Design the top of a miniature servo's housing, which closes the gear train, carries the upper ends of its shafts and bolts the servo to a bracket; x runs from the middle of the 23 × 12 mm body, z from the seam below. The bracket's face is at z 0.9, with a 24.5 × 12.3 mm opening and either four M2.5 screws on 28.2 × 7 mm or two M2 screws 28.2 mm apart; at x 5.9 sit a 9 × 2.5 mm ball bearing from z 6.65, loaded with 225 N, a 4 mm shaft through the roof and a 9.9 mm wheel up to z 4.55; at x −0.45 a 1.5 mm pin ends at z 8.9 above a 9.4 mm wheel topped at z 6.25; at x −5.95 a 2 × 1.5 mm bush starts at z 6.33, above an 8.8 mm wheel topped at z 1.35. The body below enters the cover by 0.5 mm with a spigot 10.17 mm wide, whose round ends are centred at x −5.6 and 5.9. A lever sweeps at z 10.25, four M1.4 screws on 20.6 × 9.6 mm have heads at z 5.8, bearing and pin must lie within 0.02 mm, and the yearly number is 10,000.

The seats must agree within 0.02 mm and the bearing pushes with 225 N, so this is milled 6061-T6, anodised black. The outside is cut first, then pockets and seats in one clamping from below. The seats of bearing, pin and bush are plugged for anodising: the layer would narrow them by about 0.01 mm, twice the pin's play.

A flat roof high enough for the bearing would be mostly idle metal. The roof stays at 6.7 mm, and a hood, a rib and a 10 mm boss rise only over the 9.4 mm wheel and the seats. The boss ends at 10.05 mm, 0.2 mm under the lever, and leaves 0.8 mm of metal over the bearing's relief. The shaft's hole is 4.1 mm: a greased gap of 0.05 mm all round shields the open bearing. The pin's seat has 0.005 mm of play, so it aligns the cover yet lets it come off.

The ears are 1 mm thick. Their lower root radii are 0.5 mm, which stay within the bracket's opening. Above, 0.5 mm would reach 0.15 mm under the 4.5 mm cap heads of the M2.5 screws, which then wouldn't sit flat. The upper radii are therefore 0.2 mm and clear the heads by 0.15 mm, as much as a screw can shift in its 2.8 mm hole. Corner recesses sink the screw heads.

The part in FreeCAD (millimetres):

```python
"""Gear cover. Z runs from the servo's bottom face here: the seam, the brief's z 0, is at UPPER_SEAM_Z."""

import math

import FreeCAD as App
import Part
from FreeCAD import Vector

CASE_L, CASE_W, CASE_R = 23, 12, 1
UPPER_SEAM_Z = 18.5
ROOF_Z = 25.2
ROOF_CHAMFER = 0.3
EDGE_BREAK = 0.15
EAR_SPAN, EAR_W, EAR_Z, EAR_T, EAR_R = 32, 11.8, 19.4, 1, 1
EAR_ROOT_R = (0.5, 0.2)  # below and above, where the M2.5 screws' heads need the room
EAR_HOLE_D, EAR_HOLE_PITCH, EAR_SLOT_W = 2.8, (28.2, 7), 2.5  # mounting face: four M2.5 holes and two slots
EAR_BREAK_X = (12.6, 13.6)  # the ears' edges are broken from here outward, below and above
RECESS_R, RECESS_Z = 2.9, 24.3  # corner recesses for the screw heads
HOOD_W, HOOD_X, HOOD_Z = 10.4, -3.3, 26.6  # raised roof over the third wheel and round the upper bearing
BOSS_D, RIB_W, RIB_BLEND_R = 10, 4.4, 2.2  # the crown: a boss round the upper bearing and a rib over the gears' seats
CROWN_Z, CROWN_BEVEL, CROWN_ANGLE = 28.55, 0.65, 60  # it leaves 0.8 over the upper bearing, and its edge is bevelled
CENTRES = (4.65, 5.5, 5.5, 6.35)  # the last two are spread, which thickens their wheels' roots
MOTOR_X = -5.1
CENTRE_X = MOTOR_X + CENTRES[0]
SECOND_X = CENTRE_X - CENTRES[1]
OUTPUT_X = CENTRE_X + CENTRES[3]
CENTRE_PIN_D, CENTRE_PIN_L = 1.5, 10  # the first and third gears run in grease on this hardened pin; at stall it bends with 900 MPa
BUSH = (1.2, 2, 1.5)  # bore, outside, length; the second gear's pinion is too small for a bore, and has a journal at each end
SLIP_PLAY = 0.005
SEAT_PRESS = 0.01
LAND_D, LAND_H, GEAR_FLOAT = 2.6, 0.1, 0.08  # the gears float between two raised lands, or between the bushes' ends
FIRST_Z = UPPER_SEAM_Z
FIRST_H = 1.45
THIRD_Z = FIRST_Z + FIRST_H
THIRD_H = 4.8
TRAIN_TOP_Z = THIRD_Z + THIRD_H
BORE_LEAD_IN = 0.05
BEARING = (4, 9, 2.5)
COLLAR_Z = 25.05
SHAFT_FLOAT = 0.1
UPPER_BEARING_Z = COLLAR_Z + SHAFT_FLOAT
MOTOR_FACE_Z = 17.4
SCREW_GRID = (20.6, 9.6)
SCREW_HOLE_D = 1.5
GEAR_BAY_W = 10.2
GEAR_BAY_X = -5.6
GEAR_BAY_Z = 23.3
THIRD_POCKET_D = 9.65
SECOND_POCKET_D = 4.2
UPPER_BUSH_Z = TRAIN_TOP_Z + GEAR_FLOAT
SHAFT_HOLE_D = 4.1
RING_RELIEF_D, RING_RELIEF_H = 7, 0.1  # the seats' floors touch the outer rings only
PIN_ROOM = 0.3  # more than a dowel's length scatters
PIN_SEAT_Z = MOTOR_FACE_Z + CENTRE_PIN_L + PIN_ROOM
CEILING_Z = UPPER_BUSH_Z + LAND_H
LEAD_IN = 0.15
SEAT_LEAD_IN = 0.25
BEARING_SEAT_D, BUSH_SEAT_D = BEARING[1] - SEAT_PRESS, BUSH[1] - SEAT_PRESS
PIN_SEAT_D = CENTRE_PIN_D + SLIP_PLAY
UPPER_SEAT_Z = UPPER_BEARING_Z + BEARING[2]


def prism(face, bottom, top):
    """Extrude a face drawn at z 0 from one height to another."""
    return face.translated(Vector(0, 0, bottom)).extrude(Vector(0, 0, top - bottom))


def grid(pitch_x, pitch_y):
    return [(x * pitch_x / 2, y * pitch_y / 2) for x in (-1, 1) for y in (-1, 1)]


def rounded_rectangle(length, width, r):
    x, y = length / 2, width / 2
    k = r * (1 - math.sqrt(0.5))
    curves = [
        Part.LineSegment(Vector(-x + r, -y, 0), Vector(x - r, -y, 0)),
        Part.Arc(Vector(x - r, -y, 0), Vector(x - k, -y + k, 0), Vector(x, -y + r, 0)),
        Part.LineSegment(Vector(x, -y + r, 0), Vector(x, y - r, 0)),
        Part.Arc(Vector(x, y - r, 0), Vector(x - k, y - k, 0), Vector(x - r, y, 0)),
        Part.LineSegment(Vector(x - r, y, 0), Vector(-x + r, y, 0)),
        Part.Arc(Vector(-x + r, y, 0), Vector(-x + k, y - k, 0), Vector(-x, y - r, 0)),
        Part.LineSegment(Vector(-x, y - r, 0), Vector(-x, -y + r, 0)),
        Part.Arc(Vector(-x, -y + r, 0), Vector(-x + k, -y + k, 0), Vector(-x + r, -y, 0)),
    ]
    return Part.Face(Part.Wire([c.toShape() for c in curves]))


def slot(x1, x2, width):
    """A slot along x, between the centres of its round ends."""
    r = width / 2
    curves = [
        Part.LineSegment(Vector(x1, -r, 0), Vector(x2, -r, 0)),
        Part.Arc(Vector(x2, -r, 0), Vector(x2 + r, 0, 0), Vector(x2, r, 0)),
        Part.LineSegment(Vector(x2, r, 0), Vector(x1, r, 0)),
        Part.Arc(Vector(x1, r, 0), Vector(x1 - r, 0, 0), Vector(x1, -r, 0)),
    ]
    return Part.Face(Part.Wire([c.toShape() for c in curves]))


def case_outline():
    return rounded_rectangle(CASE_L, CASE_W, CASE_R)


def ear_outline():
    outline = rounded_rectangle(EAR_SPAN, EAR_W, EAR_R)
    inner, outer = EAR_HOLE_PITCH[0] / 2, EAR_SPAN - EAR_HOLE_PITCH[0] / 2
    outline = outline.cut(slot(inner, outer, EAR_SLOT_W))
    outline = outline.cut(slot(-outer, -inner, EAR_SLOT_W))
    return outline.Faces[0]


def crown_outline(inset=0):
    """The rib over the gears' seats, blended into the bearing boss."""
    rib, boss, blend = RIB_W / 2 - inset, BOSS_D / 2 - inset, RIB_BLEND_R + inset
    blend_y = rib + blend
    blend_x = OUTPUT_X - math.sqrt((boss + blend) ** 2 - blend_y ** 2)
    centre = Vector(blend_x, blend_y, 0)
    on_rib = Vector(blend_x, rib, 0)
    share = boss / (boss + blend)
    on_boss = Vector(OUTPUT_X + (blend_x - OUTPUT_X) * share, blend_y * share, 0)
    toward = (on_rib + on_boss) * 0.5 - centre
    middle = centre + toward * (blend / toward.Length)

    def opposite(p):
        return Vector(p.x, -p.y, 0)

    curves = [
        Part.LineSegment(Vector(SECOND_X, -rib, 0), opposite(on_rib)),
        Part.Arc(opposite(on_rib), opposite(middle), opposite(on_boss)),
        Part.Arc(opposite(on_boss), Vector(OUTPUT_X + boss, 0, 0), on_boss),
        Part.Arc(on_boss, middle, on_rib),
        Part.LineSegment(on_rib, Vector(SECOND_X, rib, 0)),
        Part.Arc(Vector(SECOND_X, rib, 0), Vector(SECOND_X - rib, 0, 0), Vector(SECOND_X, -rib, 0)),
    ]
    return Part.Wire([c.toShape() for c in curves])


def hole_from_below(x, y, z, diameter, lead_in, depth):
    """A hole that runs upward, with a 90 degree lead-in."""
    r = diameter / 2
    hole = Part.makeCylinder(r, depth, Vector(x, y, z))
    return hole.fuse(Part.makeCone(r + lead_in, r, lead_in, Vector(x, y, z)))


SCREW_PLACES = grid(*SCREW_GRID)

ear_top = EAR_Z + EAR_T
ear_middle = EAR_Z + EAR_T / 2

# The outline of body and ears, with broken edges toward the tips
ear_blank = prism(ear_outline(), EAR_Z, ear_top)
rims = [e for e in ear_blank.Edges if abs(e.CenterOfMass.z - ear_middle) > EAR_T / 4]
ear_blank = ear_blank.makeChamfer(EDGE_BREAK, rims)
for x, z in zip(EAR_BREAK_X, (UPPER_SEAM_Z, ROOF_Z)):
    bottom, top = min(z, ear_middle), max(z, ear_middle)
    inner = prism(ear_outline(), bottom, top).common(
        Part.makeBox(2 * x, CASE_W, top - bottom, Vector(-x, -CASE_W / 2, bottom))
    )
    inner = inner.fuse(prism(case_outline(), bottom, top)).removeSplitter()
    ear_blank = ear_blank.fuse(inner).removeSplitter()

cover = prism(case_outline(), UPPER_SEAM_Z, ROOF_Z)
cover = cover.makeChamfer(ROOF_CHAMFER, [e for e in cover.Edges if e.CenterOfMass.z > ROOF_Z - 0.01])
slab_l, slab_w = EAR_SPAN + CASE_W, 2 * CASE_W
cover = cover.fuse(Part.makeBox(slab_l, slab_w, EAR_T, Vector(-slab_l / 2, -slab_w / 2, EAR_Z))).removeSplitter()
for z, radius in zip((EAR_Z, ear_top), EAR_ROOT_R):
    roots = [
        e for e in cover.Edges
        if abs(e.CenterOfMass.z - z) < 0.01
        and abs(e.CenterOfMass.x) < EAR_SPAN / 2
        and abs(e.CenterOfMass.y) < 0.75 * CASE_W
    ]
    cover = cover.makeFillet(radius, roots)
cover = cover.common(ear_blank).removeSplitter()

for x, y in grid(*EAR_HOLE_PITCH):
    cover = cover.cut(hole_from_below(x, y, EAR_Z, EAR_HOLE_D, BORE_LEAD_IN, EAR_T))
    cover = cover.cut(
        Part.makeCone(EAR_HOLE_D / 2, EAR_HOLE_D / 2 + BORE_LEAD_IN, BORE_LEAD_IN, Vector(x, y, ear_top - BORE_LEAD_IN))
    )
for x, y in grid(CASE_L, CASE_W):
    cover = cover.cut(Part.makeCylinder(RECESS_R, ROOF_Z, Vector(x, y, RECESS_Z)))

# Hood and crown
cover = cover.fuse(prism(slot(HOOD_X, OUTPUT_X, HOOD_W), ROOF_Z, HOOD_Z)).removeSplitter()
bevel_z = CROWN_Z - CROWN_BEVEL * math.tan(math.radians(CROWN_ANGLE))
crown = prism(Part.Face(crown_outline()), HOOD_Z, bevel_z)
bevel = Part.makeLoft(
    [
        crown_outline().translated(Vector(0, 0, bevel_z)),
        crown_outline(CROWN_BEVEL).translated(Vector(0, 0, CROWN_Z)),
    ],
    True,
    True,
)
cover = cover.fuse(crown.fuse(bevel)).removeSplitter()

# Gear pockets, with the third gear's land
cover = cover.cut(prism(slot(GEAR_BAY_X, OUTPUT_X, GEAR_BAY_W), UPPER_SEAM_Z, GEAR_BAY_Z))
for x, diameter in ((CENTRE_X, THIRD_POCKET_D), (SECOND_X, SECOND_POCKET_D)):
    cover = cover.cut(Part.makeCylinder(diameter / 2, CEILING_Z - GEAR_BAY_Z, Vector(x, 0, GEAR_BAY_Z)))
cover = cover.fuse(Part.makeCylinder(LAND_D / 2, LAND_H, Vector(CENTRE_X, 0, CEILING_Z - LAND_H))).removeSplitter()

# Seats of the upper bearing, the centre pin and the upper bush
cover = cover.cut(hole_from_below(OUTPUT_X, 0, GEAR_BAY_Z, BEARING_SEAT_D, SEAT_LEAD_IN, UPPER_SEAT_Z - GEAR_BAY_Z))
for diameter, top in ((RING_RELIEF_D, UPPER_SEAT_Z + RING_RELIEF_H), (SHAFT_HOLE_D, CROWN_Z)):
    cover = cover.cut(Part.makeCylinder(diameter / 2, top - GEAR_BAY_Z, Vector(OUTPUT_X, 0, GEAR_BAY_Z)))
cover = cover.cut(hole_from_below(CENTRE_X, 0, UPPER_BUSH_Z, PIN_SEAT_D, SEAT_LEAD_IN, PIN_SEAT_Z - UPPER_BUSH_Z))
cover = cover.cut(hole_from_below(SECOND_X, 0, CEILING_Z, BUSH_SEAT_D, LEAD_IN, BUSH[2] - LAND_H))
for x, y in SCREW_PLACES:
    cover = cover.cut(Part.makeCylinder(SCREW_HOLE_D / 2, ROOF_Z, Vector(x, y, 0)))

result = cover.removeSplitter()
Part.show(result)
```
